- Links a robot's shoulder to its elbow, 1,075 mm above. Origin on the shoulder axis; x forward, y left, z up.
- Shoulder reducer: 256 mm disc, face y = 76; 21 M12 on a 212 mm circle, three groups at 13° steps, one centred forward.
- Elbow reducer: 224 mm disc, face y = 209; 18 M12 on a 180 mm circle, three groups at 15° steps, one centred 60° forward of up.
- Balancer eye, 46 mm wide, at x = −200, y = 205, z = 0, pulls 28 kN on a 40 mm pin.
- Turret buffers 214 mm from the shoulder axis, y = 22, faces at 117° and −42° from up; travel 76° forward, 60° back.
- Two elbow buffers, 56 x 32 mm, sit 198 mm below its axis, 11° either side, y = 180.
- Cable rail: M8 at y = 350; x/z 120/250, 30/415, 66/570, 60/825.
- Elbow load: 4.7 kN, 13 kN m peak.
- 4,000 a year.

The two reducer faces lie 133 mm apart sideways, and stops, rail and balancer all want bosses. A cored sand casting in ductile iron gives that as one hollow piece, and 4,000 a year pay for the pattern.

The body is a bowed box with walls of 11 mm or a little more. Its weakest section is at the upper window, about 232 x 149 mm. There the moment is 13 + 4.7 × 0.335 = 14.6 kN m on some 475,000 mm³, or 31 MPa. The windows are in the side faces, near the neutral axis, and let the core's prints out.

Each reducer bolts to a floor, 24 mm thick under the screws' heads, at the bottom of a deep recess, open to the left for the wrench. The balancer's eye runs in a 52 mm slot between two 25 mm cheeks; 28,000 / (2 × 25 × 40) = 14 MPa on the pin's bores. Both stop blocks are cored to 15 mm side walls, which avoids heavy lumps of iron. Faces, bores and threads are milled from both sides, but for the elbow buffers' four M4 threads, which go in from the front and the back.

CAD program (build123d, mm):

```python
"""Lower arm."""

import math
from functools import cache
from typing import NamedTuple
from build123d import *

ARM_L = 1075
STOCK = 3  # machining stock on castings
DRAFT = 1.5
SLOPE = math.tan(math.radians(DRAFT))
LEAD = 0.8  # lead-in chamfer of seats and shaft ends
EDGE_BREAK = 0.4
TIGHT = 0.03  # interference of the balancer's pin in its bores
PITCH = {4: 0.7, 5: 0.8, 6: 1, 8: 1.25, 10: 1.5, 12: 1.75, 16: 2, 20: 2.5}
CLEAR = {4: 4.5, 5: 5.5, 6: 6.6, 8: 9, 10: 11, 12: 13.5, 16: 17.5, 20: 24}
HEAD = {4: 7, 5: 8.5, 6: 10, 8: 13, 10: 16, 12: 18, 16: 24, 20: 30}  # ISO 4762


def along_y(y=0, x=0, z=0, way=1):
    return Plane((x, y, z), x_dir=(0, 0, 1), z_dir=(0, way, 0))


def along_z(z=0, x=0, y=0, way=1):
    return Plane((x, y, z), x_dir=(1, 0, 0), z_dir=(0, 0, way))


def side_view(y):
    """Sketched in x and z; it looks to the robot's right."""
    return Plane((0, y, 0), x_dir=(1, 0, 0), z_dir=(0, -1, 0))


def level(plane, z=0, way=1, at=(0, 0)):
    """A plane parallel to another, facing the same way or back."""
    return Plane(plane.from_local_coords((*at, z)), x_dir=plane.x_dir, z_dir=plane.z_dir * way)


def within(plane, inner):
    """A plane that is given in another plane's coordinates."""
    return Plane(plane.location * inner.location)


def polar(r, angle):
    return r * math.cos(math.radians(angle)), r * math.sin(math.radians(angle))


def radial(plane, r, angle, z):
    """On a barrel round the plane's axis, looking outward."""
    return within(plane, Plane((*polar(r, angle), z), x_dir=(0, 0, 1), z_dir=(*polar(1, angle), 0)))


def tangential(plane, r, angle, z, way):
    """On the flank of a lug, looking round the plane's axis."""
    return within(plane, Plane((*polar(r, angle), z), x_dir=(*polar(1, angle), 0), z_dir=(*polar(way, angle + 90), 0)))


def circle(r, count, start=0):
    return [polar(r, start + 360 * k / count) for k in range(count)]


def clusters(r, groups, each, step, start=0):
    return [polar(r, start + 360 * g / groups + step * (k - (each - 1) / 2)) for g in range(groups) for k in range(each)]


def wedge(r0, r1, a0, a1, corner, wall=0):
    """Four corners between two radii and two angles, or that much wall inside them."""
    return [(*polar(r, angle + way * math.degrees(wall / r)), corner) for r, angle, way in ((r0 + wall, a0, 1), (r1 - wall, a0, 1), (r1 - wall, a1, -1), (r0 + wall, a1, -1))]


def sketch(plane, points):
    """A face inside corners (u, v) or (u, v, radius)."""
    turns, edges = [], []
    if sum(a[0] * b[1] - a[1] * b[0] for a, b in zip(points, points[1:] + points[:1])) < 0:
        points = points[::-1]
    for k, point in enumerate(points):
        here = Vector(*point[:2])
        back, on = ((Vector(*p[:2]) - here).normalized() for p in (points[k - 1], points[(k + 1) % len(points)]))
        r, half = point[2] if len(point) > 2 else 0, math.radians(back.get_angle(on)) / 2
        turns.append([here + back * (r / math.tan(half)), here + (back + on).normalized() * (r / math.sin(half) - r), here + on * (r / math.tan(half))] if r else [here])
    for turn, following in zip(turns, turns[1:] + turns[:1]):
        if len(turn) > 1:
            edges.append(Edge.make_three_point_arc(*turn))
        if (following[0] - turn[-1]).length > 1e-5:
            edges.append(Edge.make_line(turn[-1], following[0]))
    return plane * Face(Wire(edges))


def spun(profile, plane=Plane.XY, mode=Mode.ADD):
    """Revolves corners (r, z) or (r, z, radius) about the plane's axis."""
    revolve(sketch(within(plane, Plane.XZ), profile), Axis(plane.origin, plane.z_dir), mode=mode)


def drum(r, z0, z1, plane=Plane.XY, inner=0, mode=Mode.ADD):
    spun([(inner, z0), (r, z0), (r, z1), (inner, z1)], plane, mode)


def block(plane, outline, height, draft=0, edge=0, foot=0, bevel=0, mode=Mode.ADD):
    """Extrudes an outline with draft; edge and foot round its far and its near rim, and bevel chamfers the far one."""
    def solid():
        with BuildPart() as part:
            extrude(sketch(plane, outline), height, taper=draft)
            for feature, size, end in ((fillet, edge, -1), (fillet, foot, 0), (chamfer, bevel, -1)):
                if size:
                    feature(part.faces().sort_by(Axis(plane.origin, plane.z_dir * height))[end].edges(), size)
        return part.part
    add(solid(), mode=mode)


def rod_of(profile, plane):
    """The solid that a round cutter of that profile takes away."""
    return Solid.revolve(sketch(within(plane, Plane.XZ), profile), 360, Axis(plane.origin, plane.z_dir))


class Seat(NamedTuple):
    """A milled round seat, face or groove. The plane lies at its mouth and looks out of the metal."""
    at: Plane
    d: float
    depth: float
    cored: float = 0  # open already inside this diameter
    lead: float = 0
    island: float = 0  # left standing inside this diameter

    def solids(self):
        r, inner = self.d / 2, self.island / 2
        mouth = [(r, -self.lead), (r + self.lead, 0)] if self.lead else [(r, 0)]
        return [rod_of([(inner, 0), (inner, -self.depth), (r, -self.depth), *mouth], self.at)]

    def as_cast(self):
        """The drafted pocket that the pattern leaves for a blind seat in a heavy place."""
        r, floor = self.d / 2 - STOCK, STOCK - self.depth
        return rod_of([(0, floor), (r, floor, 3), (r + SLOPE * (2 * STOCK - floor), 2 * STOCK), (0, 2 * STOCK)], self.at)

    def from_pocket(self):
        """The two cuts that finish that pocket: down its wall, and across its floor."""
        return [self._replace(depth=self.depth - STOCK, cored=self.d - 2 * STOCK), Seat(level(self.at, STOCK - self.depth), self.d, STOCK)]


class Drill(NamedTuple):
    """Holes of one kind: "drill", "flat" (counterbore), "ream" or "tap" (thread deep, at the major diameter)."""
    at: Plane
    spots: list
    d: float
    depth: float
    kind: str = "drill"
    thread: float = 0
    pitch: float = 0
    lead: float = 0  # the mouth's chamfer

    @property
    def core(self):
        return round(self.d - self.pitch, 2)

    def mouths(self):
        return [level(self.at, at=spot) for spot in self.spots]

    def solids(self):
        wall = [(self.d / 2, -self.depth)]
        if 0 < self.thread < self.depth:
            wall = [(self.core / 2, -self.depth), (self.core / 2, -self.thread), (self.d / 2, -self.thread)]
        wall += [(self.d / 2, -self.lead), (self.d / 2 + self.lead, 0)] if self.lead else [(self.d / 2, 0)]
        return [rod_of([(0, 0), (0, -self.depth - 0.3 * self.core * (self.kind == "tap" and self.d > 26)), *wall], mouth) for mouth in self.mouths()]

    def broken(self, lead=EDGE_BREAK):
        return self._replace(lead=lead)

    def threads(self):
        return [{"male": False, "d": self.d, "pitch": self.pitch, "from": list(m.origin), "to": list(level(m, -self.thread).origin)} for m in self.mouths()]


def tapped(at, spots, d, thread, depth=0, pitch=0):
    pitch = pitch or PITCH[d]
    return Drill(at, spots, d, depth or thread + 3 * pitch, "tap", thread, pitch)


class Bolts(NamedTuple):
    """A pattern of cap screws, grade 12.9, set with threadlocker. The plane lies under their heads; grip is what they clamp."""
    at: Plane
    spots: list
    d: int
    length: int
    grip: float

    def on(self, plane):
        return self._replace(at=within(plane, self.at))

    def clear(self, depth=0):
        return Drill(self.at, self.spots, CLEAR[self.d], (depth or self.grip) + 0.5)

    def clear_from_behind(self):
        return Drill(level(self.at, -self.grip, -1), [(u, -v) for u, v in self.spots], CLEAR[self.d], self.grip + 0.5)

    def sunk(self, depth):
        return Drill(level(self.at, depth), self.spots, HEAD[self.d] + (1 if self.d < 10 else 2), depth, "flat")

    def tapped(self, thread=0):
        return tapped(level(self.at, -self.grip), self.spots, self.d, thread or self.length - self.grip + 2 * PITCH[self.d])


def faced(at, d, cored=0, rise=STOCK + 3):
    """Takes the stock off a round face."""
    return Seat(level(at, rise), d, rise, cored)


def bore(at, d, depth):
    """A pilot or bearing seat, H7, in a cored hole."""
    return Seat(at, d, depth, d - 2 * STOCK, LEAD)


def port_thread(at, d, depth):
    """M10 x 1 for a grease nipple, M12 x 1.5 for a plug."""
    return tapped(at, [(0, 0)], d, 13, depth, 1 if d == 10 else 1.5)


def port(at, d, depth):
    """A spot-faced grease port."""
    return [Drill(level(at, 8), [(0, 0)], d + 6, 8, "flat"), port_thread(at, d, depth)]


def witness(plane, r, angle, z):
    """One of the two zero marks of an axis, which stand in line at its zero."""
    return Drill(radial(plane, r + 1, angle, z), [(0, 0)], 3, 3)


def machine(cuts):
    if cuts:
        add([solid for cut in cuts for solid in cut.solids()], mode=Mode.SUBTRACT)


def blended(rows, count):
    """Rows at even steps on smooth curves through the given ones, which never overshoot them."""
    rates = [[(v - u) / (b[0] - a[0]) for u, v in zip(a, b)] for a, b in zip(rows, rows[1:])]
    slopes = [rates[0], *([2 * p * q / (p + q) if p * q > 0 else 0 for p, q in zip(a, b)] for a, b in zip(rates, rates[1:])), rates[-1]]
    for i in range(count):
        z = rows[0][0] + (rows[-1][0] - rows[0][0]) * i / (count - 1)
        k = max(j for j in range(len(rates)) if rows[j][0] <= z)
        h = rows[k + 1][0] - rows[k][0]
        t = (z - rows[k][0]) / h
        yield [(1 + 2 * t) * (1 - t) ** 2 * a + t * (1 - t) ** 2 * h * p + t * t * (3 - 2 * t) * b + t * t * (t - 1) * h * q
               for a, b, p, q in zip(rows[k], rows[k + 1], slopes[k], slopes[k + 1])]


PIN_D = 40


class Reducer(NamedTuple):
    """Along z of its joint's plane, the carrier's face toward +z."""
    name: str
    ratio: int
    kg: float
    back: float
    flange: tuple  # from z, to z, radius
    front: float
    out: float  # the carrier's face
    body_r: float
    nose_r: float
    carrier_r: float
    head: float  # the carrier's thickness at its face
    input_r: float
    case_bolts: Bolts
    carrier_bolts: Bolts
    carrier_ring: int = 0  # bore of the O-ring in the carrier's face, inside its screws
    passages: tuple = ()  # three ways for the grease through the carrier: their radius from the axis, and their diameter

    @property
    def race_r(self):
        return min(self.body_r, self.nose_r) - 12

    @property
    def row(self):
        """The section of a main bearing."""
        return min(round(self.race_r / 7), 16)

    @property
    def rows(self):
        return self.back + 8, self.out - self.head - self.row

    @property
    def seat(self):
        """The face of the casting that the case is bolted to."""
        return level(self.case_bolts.at, -self.case_bolts.grip)

    @property
    def case_ring(self):
        return 2 * self.body_r + 3, 2 if self.body_r < 100 else 3


RV2 = Reducer("cycloidal reducer 225:1, 5400 N m, with output seal", 225, 56, -45, (45, 70, 172), 70, 76, 142, 142, 128, 32, 24,
              Bolts(along_z(57), circle(161, 24, 7.5), 12, 35, 12), Bolts(along_z(100), clusters(106, 3, 7, 13, 90), 12, 45, 24), 134, (48, 16))
RV3 = Reducer("cycloidal reducer 217:1, 5200 N m, with output seal", 217, 42, 100, (178, 202, 150), 202, 209, 122, 122, 112, 32, 24,
              Bolts(along_z(191), circle(139, 20, 9), 10, 30, 13), Bolts(along_z(233), clusters(90, 3, 6, 15, 60), 12, 45, 24), 134, (48, 16))
BUFFER_BOLTS = Bolts(along_z(2), [(-16, 0), (16, 0)], 4, 8, 2)
BALANCER_Y = 205
CRANK = 200
PIN_HEAD_D, PIN_HEAD_T = 64, 8
PIN_BOLTS = Bolts(along_z(PIN_HEAD_T), circle(26, 4, 45), 6, 20, PIN_HEAD_T)  # through the head of each of the balancer's pins
J2_MARK = 100
J3_MARK = -45
EYE_W = 46
CLEVIS_GAP, CLEVIS_W = EYE_W + 6, 102
ARM_ROWS = [  # z, x0, x1, y0, y1
    (0, -169, 169, 75, 237), (80, -152, 170, 76, 268), (215, -104, 170, 87, 338), (310, -72, 169, 100, 344), (450, -50, 168, 126, 344),
    (600, -48, 168, 157, 344), (760, -64, 168, 193, 342), (880, -98, 166, 207, 338), (1075, -149, 149, 208, 319)]
ARM_PARTING, ARM_WALL = 222, 11
ARM_FOOT, ARM_HEAD = along_y(), along_y(0, 0, ARM_L)
ARM_HUBS = [(ARM_FOOT, 174, 72, 241, 140, RV2), (ARM_HEAD, 154, 205, 323, 122, RV3)]  # axis, radius, from y, to y, radius of the recess, reducer
J2_BLOCK, J2_BLOCK_Y, J3_BLOCK, J3_BLOCK_Y = (184, 244, 19, 40), 10, (165, 232, 169, 191), 162
BLOCK_WALL, TAPPED_WALL = 15, 20  # both are cored out from the arm's inside; their walls see under 100 MPa at the drives' peak
ARM_HOLES = [(60, 304), (72, 748)]  # core holes in the right face
ARM_WINDOWS = [(66, 345), (62, 490), (60, 740)]  # and under the rail
ARM_BOSSES = [along_y(354, 146, 777), along_y(349, 146, 891)]  # for the user's hose clamps
RAIL_Y = 350
RAIL_BOLTS = Bolts(along_y(RAIL_Y + 4), [(250, 120), (415, 30), (570, 66), (825, 60)], 8, 16, 4)
CRANK_SEAT = along_y(BALANCER_Y + CLEVIS_W / 2, -CRANK)
J3_STOPS = [Plane(tangential(ARM_HEAD, 198, 180 + way * 11, 215, way).location * Rot(-way * DRAFT, 0, 0) * Pos(0, way * 35)) for way in (-1, 1)]


def arm_skin(wall):
    """The bowed box between the hubs; it is widest at the parting."""
    sections = []
    for z, x0, x1, y0, y1 in blended(ARM_ROWS, 22):
        near, far, r = SLOPE * (ARM_PARTING - y0) + wall, SLOPE * (y1 - ARM_PARTING) + wall, 12
        right, left = [(x0 + near, y0 + wall, r), (x1 - near, y0 + wall, r)], [(x1 - far, y1 - wall, r), (x0 + far, y1 - wall, r)]
        sections.append(sketch(along_z(z), right + left if wall else [*right, (x1, ARM_PARTING), *left, (x0, ARM_PARTING)]).outer_wire())
    return Solid.make_loft(sections)


@cache
def arm_outside():
    with BuildPart() as arm:
        add(arm_skin(0))
        for axis, r, y0, y1, _, _ in ARM_HUBS:
            spun([(0, y0), (r - SLOPE * (ARM_PARTING - y0), y0, 4), (r, ARM_PARTING), (r - SLOPE * (y1 - ARM_PARTING), y1, 14), (0, y1)], axis)
        clevis = [(-130, -95), (-CRANK - 44, -32, 42), (-CRANK - 44, 30, 42), (-120, 135, 150), (-60, 260), (-20, 260), (-20, 150), (-130, 60)]
        block(side_view(ARM_PARTING), clevis, ARM_PARTING - BALANCER_Y + CLEVIS_W / 2, DRAFT)
        block(side_view(ARM_PARTING), clevis, ARM_PARTING - BALANCER_Y - CLEVIS_W / 2 - STOCK, DRAFT)
        block(level(ARM_FOOT, 115), wedge(*J2_BLOCK, 8), J2_BLOCK_Y - 115, DRAFT, edge=3)  # meets the turret's buffers
        block(level(ARM_HEAD, 215), wedge(*J3_BLOCK, 4), J3_BLOCK_Y - 215, DRAFT)  # carries the elbow's buffers
        for spot in RAIL_BOLTS.spots:
            spun([(0, -22), (28, -22), (24, STOCK), (0, STOCK)], level(along_y(RAIL_Y), at=spot))
        for boss in ARM_BOSSES:
            spun([(0, -20), (17, -20), (14, 0, 3), (0, 0)], boss)
    return arm.part


@cache
def arm_room():
    with BuildPart() as room:
        add(arm_skin(ARM_WALL))
        for axis, r, *_ in ARM_HUBS:
            drum(r - 8, 0, 400, axis, mode=Mode.SUBTRACT)
        for axis, sizes, mouth, floor in ((ARM_FOOT, J2_BLOCK, 115, J2_BLOCK_Y + TAPPED_WALL), (ARM_HEAD, J3_BLOCK, 225, J3_BLOCK_Y + BLOCK_WALL)):
            block(level(axis, mouth), wedge(*sizes, 9, BLOCK_WALL), floor - mouth, DRAFT, edge=4)
        for x, z in ARM_HOLES:
            drum(21, 60, 240, along_y(0, x, z))
        for x, z in ARM_WINDOWS:
            drum(36, 300, 375, along_y(0, x, z))
        for axis, _, y0, _, r, rv in ARM_HUBS:
            floor = rv.out + rv.carrier_bolts.grip + 2
            spun([(0, floor), (r - 4, floor, 14), (r + 4, 375), (0, 375)], axis)
        block(side_view(BALANCER_Y + CLEVIS_GAP / 2), [(-260, -130), (-156, -130), (-156, 130), (-260, 130)], CLEVIS_GAP)
        drum(PIN_D / 2 - STOCK, -CLEVIS_W - 15, 15, CRANK_SEAT)
    return room.part


ARM_CUTS = [
    *[Seat(level(axis, y0, -1), 2 * rv.carrier_r, rv.out - y0, lead=LEAD) for axis, _, y0, _, _, rv in ARM_HUBS],
    *[faced(level(along_y(RAIL_Y), at=spot), 56) for spot in RAIL_BOLTS.spots], RAIL_BOLTS.tapped(),
    *[cut for axis, *_, rv in ARM_HUBS for cut in (rv.carrier_bolts.on(axis).sunk(3), rv.carrier_bolts.on(axis).clear())],
    *[cut for axis, *_, rv in ARM_HUBS for cut in port(within(axis, rv.carrier_bolts.at), 12, rv.carrier_bolts.grip + 1)],  # the grease leaves here, beyond the reducer
    faced(CRANK_SEAT, PIN_HEAD_D + 6, 30), bore(CRANK_SEAT, PIN_D - TIGHT, CLEVIS_W + 1), PIN_BOLTS.on(CRANK_SEAT).tapped(),
    *[tapped(boss, [(0, 0)], 8, 12).broken() for boss in ARM_BOSSES],
    tapped(level(ARM_FOOT, J2_BLOCK_Y, -1), [polar(199, -angle) for angle in (25, 29.5, 34)], 8, 12).broken(),  # for a stop that narrows J2's range
    *[witness(axis, r - SLOPE * (ARM_PARTING - y0 - 10), angle, y0 + 10) for (axis, r, y0, *_), angle in zip(ARM_HUBS, (J2_MARK, J3_MARK))],
    *[BUFFER_BOLTS.on(at).tapped() for at in J3_STOPS]]
outside = arm_outside()
room = arm_room()
cuts = ARM_CUTS

with BuildPart() as part:
    add(outside)
    add(room, mode=Mode.SUBTRACT)
    machine(cuts)

result = part.part
```
